This piece holds the motor's stator and the rotor's front bearing in a leg joint drive of a running robot; 240 are needed a year. Measure rearward from the gear case's rear face. The gear case has a 102 mm bore there, with the ring gear's end 1.8 mm inside it. The bearing, 24 mm outside and 5 wide, runs from 0.7 ahead of the datum to 4.3 behind. The stator, 115 across and 22 long, starts at 5 and has a 2 mm keyway that must set its angle. An end shield closes the same 115 bore at 28.5 and is clocked by a 2 mm dowel, 60.5 from the axis and opposite the keyway. Six M3 screws on a 121 circle clamp the whole stack. The motor's reaction reaches 17.4 N m, and the limb around it leaves a 129 mm bore. Every gram counts.

Stator, bearing and gear case must share one axis, so I turn the case from 7075 bar and mill the rest. A 1.5 mm spigot centres it in the gear case. The stator is bonded into the 115 bore, and the bearing is set in retaining compound against a 0.8 mm lip. A radial 2 mm dowel enters the keyway, and a second hole in the rear face takes the shield's dowel.

The 6.5 mm wall has to hold the M3 screws, but between them it is mostly spare. I drill 44 holes of 4.7 mm into it from the front, which leaves 0.9 mm on each side and a 1 mm floor at the shield. The end wall is 6 mm thick. Six pockets, 4 mm deep, leave a 2 mm web and six ribs, about 3 mm wide near the rim and wider inward, which tie the bearing's hub to the rim. The case is anodised.

CAD program (build123d, mm):

```python
"""Large motor case. The gear case's rear face, from which the brief measures, lies at z = -40.8; rearward is -Z."""

import math
from dataclasses import dataclass
from build123d import *

SLIP = 0.04
RETAINED, CLOCK_SEAT = 0.03, 1.98  # gap for retaining compound; bore for a 2 mm dowel
CLEARANCE = {2: 2.3, 2.5: 2.9, 3: 3.4, 4: 4.5, 5: 5.5, 6: 6.6}
BEARING = {"6700": (10, 15, 4), "6802": (15, 24, 5), "6002": (15, 32, 9), "GE12C": (12, 22, 7)}  # bore, outside, width of the outer ring


@dataclass(unsafe_hash=True)
class Drive:
    """One size of joint drive. Z is its axis: the mounting face at 0, the output above, the body below."""
    name: str
    d: float
    nose: float  # output face over mounting face
    spigot: float  # centres the case in its bracket
    pilot: float  # centres the link on the output
    mount: tuple  # screws: count, circle, thread, length
    output: tuple
    tie: tuple
    dowel: float
    seat: float  # what the link leaves under the heads of the output screws
    seal: tuple  # bore, outside, width
    roller: tuple
    gear: tuple
    lug: tuple  # on the ring gear: width, thickness, circle
    stator: tuple
    magnet: float  # wall of the magnet ring
    bearing: str
    sun: float  # shank
    board: float
    board_holes: tuple
    phase_pins: tuple  # pitch, distance from the axis, diameter
    pins: int  # contacts for each pole of the supply
    ratio: int
    rated: float
    peak: float
    speed: float
    lift: float = 0  # seal and bearing lie so much further forward, the seal within the spigot
    clamp: tuple = ()  # class 12.9 screws through the lugs: thread, length; without them the tie screws clamp the output bearing
    branch: int = 0  # columns of contacts in the outlet for a fused branch

    def __post_init__(self):
        self.ball = BEARING[self.bearing]
        self.compact = self.d < 80  # its sockets stand upright; those of the others lie at the rim
        self.headroom = 3.3 if self.compact else 12  # over the board
        self.z_roller = self.lift - self.seal[2] - 0.5
        self.z_gear = self.z_roller - self.roller[2]
        self.z_plate = self.z_gear - CARRIER_T + self.lift
        self.z_hub = self.z_gear + self.roller[2] / 2
        self.z_wall = self.z_gear - self.gear[2] - (CLAMP_GAP if self.clamp else 0)
        self.z_split = self.z_wall - 1.5
        self.z_stator = self.z_wall - self.ball[2] - 1.5
        self.z_shield = self.z_stator - self.stator[2] - 1.5
        self.z_cover = self.z_shield - 1.5
        self.z_back = self.z_cover - 1
        self.z_board = self.z_back - BOARD_GAP
        self.z_tie = self.z_board - BOARD_T - 2.2
        self.z_end = self.z_board - BOARD_T - self.headroom - COVER_T


BOARD_GAP = 4.5
BOARD_T = 1.6
COVER_T = 1.6
CARRIER_T = 4
CLAMP_GAP = 0.3
LARGE = Drive("Large", 128, 10, 98, 36, (6, 114, 5, 12), (6, 54, 6, 35), (6, 121, 3, 45), 6, 4.7, (78, 90, 4.5), (70, 100, 13), (92, 102, 21), (8.4, 7, 110), (92, 115, 22), 4,
              "6802", 10, 110, ((40, 26), (-40, 26), (-40, -26), (40, -26)), (13, 49, 2), 4, 20, 110, 330, 720, clamp=(4, 16), branch=2)
SMALL = Drive("Small", 56, 7, 41, 9, (4, 49, 3, 8), (4, 18.5, 4, 20), (4, 51.3, 2, 35), 3, 2.7, (32, 38, 2.5), (25, 41, 8), (38, 43, 12.5), (5, 5, 47), (34, 47, 15), 2.5,
              "6700", 6, 46, ((15.5, 12.5), (-15.5, 12.5), (-14, -13), (14, -13)), (8, 19, 1.2), 2, 25, 11, 33, 540, lift=1.5)
X, Y, Z = Vector(1, 0, 0), Vector(0, 1, 0), Vector(0, 0, 1)
CUT = Mode.SUBTRACT
DOWN = (Align.CENTER, Align.CENTER, Align.MAX)


def polar(r, angle):
    return r * math.cos(math.radians(angle)), r * math.sin(math.radians(angle))


def spot(point, out=Z, across=None):
    """A place whose Z points along out."""
    return Plane(origin=point, x_dir=across, z_dir=out).location


def circle_of(count, d, z=0, start=None, at=Location()):
    start = 180 / count if start is None else start
    return [at * Pos(*polar(d / 2, start + 360 * k / count), z) for k in range(count)]


def outline(corners, radius=0):
    """A sketch through corners (u, v) or (u, v, size): a size over 0 is a radius, under 0 a chamfer."""
    ends = []
    for k, c in enumerate(corners):
        here, size = Vector(c[:2]), c[2] if len(c) > 2 else radius
        a, b = ((Vector(corners[(k + i) % len(corners)][:2]) - here).normalized() for i in (-1, 1))
        half = math.radians(a.get_angle(b)) / 2
        back = size / math.tan(half) if size > 0 else -size
        ends.append((here + a * back, here + (a + b).normalized() * (size / math.sin(half) - size) if size > 0 else None, here + b * back))
    return closed(ends)


def wrap(circles):
    """A sketch drawn like a belt round circles (u, v, radius), counter-clockwise; a radius under 0 is a hollow."""
    normals = []
    for a, b in zip(circles, [*circles[1:], circles[0]]):
        span = Vector(b[:2]) - Vector(a[:2])
        normals.append(math.degrees(math.atan2(span.Y, span.X) - math.acos((a[2] - b[2]) / span.length)))
    ends = []
    for k, (u, v, r) in enumerate(circles):
        a, b = normals[k - 1], normals[k]
        middle = a + (b - a) % 360 / 2 if r > 0 else a - (a - b) % 360 / 2
        first, mid, last = (Vector(u, v) + Vector(polar(r, t)) for t in (a, middle, b))
        ends.append((first, mid if r else None, last))
    return closed(ends)


def closed(ends):
    edges = []
    for k, (first, mid, last) in enumerate(ends):
        if (first - ends[k - 1][2]).length > 1e-6:
            edges.append(Edge.make_line(ends[k - 1][2], first))
        if (last - first).length > 1e-6:
            edges.append(Edge.make_line(first, last) if mid is None else Edge.make_three_point_arc(first, mid, last))
    face = Face(Wire(edges))
    return face if face.normal_at().Z > 0 else -face


def prism(sketches, axis, a, b, mode=Mode.ADD):
    """Extrudes from a to b along "x" (sketch in y, z), "y" (x, z) or "z" (x, y)."""
    plane, way = {"x": (Plane.YZ, X), "y": (Plane.XZ, Y), "z": (Plane.XY, Z)}[axis]
    faces = [Pos(way * a) * plane.location * f for s in (sketches if isinstance(sketches, list) else [sketches]) for f in s.faces()]
    return extrude(faces, amount=abs(b - a), dir=way * math.copysign(1, b - a), mode=mode)


def turned(profile, at=Location(), mode=Mode.ADD):
    """Revolves corners (diameter, z) or (diameter, z, size) about Z."""
    return revolve(at * Plane.XZ.location * outline([(c[0] / 2, *c[1:]) for c in profile]), Axis.Z.located(at), mode=mode)


def holes(places, d, depth, mode=CUT):
    with Locations(*places):
        Cylinder(d / 2, depth, align=DOWN, mode=mode)


def dowel_holes(places, d, depth):
    for at in places:
        turned([(0, 0), (d, 0), (d, -depth), (0, -depth - 0.3 * d)], at, CUT)


def clocking_dowels(s):
    """One stands in the stator's keyway and one in the end shield, so that the stator's pins find the board."""
    return spot((s.stator[1] / 2 - 1.5, 0, s.z_stator - s.stator[2] / 2), X), spot((-s.tie[1] / 2, 0, s.z_shield + 4.6), -Z)


s = LARGE

with BuildPart() as p:
    lip, step = s.ball[1] - 2, s.stator[1] - 2
    turned([(lip, s.z_wall), (s.gear[1] - SLIP, s.z_wall, -0.3), (s.gear[1] - SLIP, s.z_split), (s.d, s.z_split, -0.3), (s.d, s.z_shield, -0.3), (s.stator[1], s.z_shield, -0.3),
            (s.stator[1], s.z_stator), (step, s.z_stator), (step, s.z_stator + 0.5), (s.ball[1] + RETAINED, s.z_stator + 0.5, -0.3), (s.ball[1] + RETAINED, s.z_wall - 0.8), (lip, s.z_wall - 0.8)])
    holes(circle_of(*s.tie[:2], s.z_split), CLEARANCE[s.tie[2]], s.z_split - s.z_shield)
    key, peg = clocking_dowels(s)
    holes([key * Pos(0, 0, 10)], CLOCK_SEAT, 10)
    dowel_holes([peg * Pos(0, 0, 4.6)], CLOCK_SEAT, 5.5)
    if s is not SMALL:  # lightening holes in the wall
        d = (s.d - s.stator[1]) / 2 - 1.8
        taken = [q.position for q in circle_of(*s.tie[:2], s.z_split) + circle_of(2, s.tie[1], s.z_split, 0)]
        wall = circle_of(56 if s is LARGE else 48, (s.d + s.stator[1]) / 2, s.z_split, 0)
        holes([at for at in wall if min((at.position - q).length for q in taken) > d], d, s.z_split - s.z_shield - 1)
    if not s.compact:  # leaves six ribs on the end wall
        u = s.gear[0] / 2 - 6.5
        pocket = wrap([(21, 0, 5.5), *((*polar(u, k * (30 - math.degrees(7 / u))), 5.5) for k in (-1, 0, 1))])
        prism([Rot(0, 0, 30 + 60 * k) * pocket for k in range(6)], "z", s.z_wall - 4, s.z_wall, CUT)

result = p.part
```
